The back of a ukulele is two 2 mm rosewood halves, glued edge to edge along the centre line. Changes in humidity pull at that seam, and this piece reinforces it from inside. Three braces, each 5 mm wide, cross the seam with 73 mm clear between them; between the outer braces and the end blocks there is about 0.5 mm more. Each instrument has four such bays. The back's inner face is arched across to a radius of about 3660 mm and is straight along the seam. Mass on the back damps the sound, so the piece should be light. At 60 instruments a year, 240 are needed.

A seam opens across its length, so the reinforcement needs its grain running across the seam too. I use spruce for its low weight and make the strip 20 mm wide, which gives each half of the back a 10 mm lap. It is 1.5 mm thick.

The length is 72.5 mm, leaving 0.25 mm at each end of the 73 mm bay, so it drops in without trimming. All four bays take the same piece.

The back is arched, but over 10 mm from the centre the arch drops only 10² / 7320 = 0.014 mm. A flat underside therefore glues down well, and the piece stays a plain block. It is sawn from a thin board 72.5 mm wide, with a cut every 20 mm along the grain.

CAD program (FreeCAD, mm):

```python
"""Seam strip."""

from math import copysign, cos, radians, sin
import FreeCAD as App
import Part
from FreeCAD import Vector

rim_path = [(4, 155, 20), (4, 106, 102), (62, 42, -61), (15, 44, 74), (4, 75, 45)]  # tail to neck: straight, radius, turn
side_t = 2
neck_block_t = 25
tail_block_t = 15
brace_w = 5
seam_w = 20
seam_t = 1.5

body_length = 0
heading = 0
for straight, radius, turn in rim_path:
    start, heading = heading, heading + radians(turn)
    body_length += straight * sin(start) + copysign(radius, turn) * (cos(start) - cos(heading))

bay_start = side_t + tail_block_t + 0.5  # three back braces divide the room between the blocks evenly
bay = (body_length - side_t - neck_block_t - 0.5 - bay_start + brace_w) / 4
seam_length = bay - brace_w - 0.5

result = Part.makeBox(seam_w, seam_length, seam_t, Vector(-seam_w / 2, -seam_length / 2, -seam_t / 2))
Part.show(result)
```
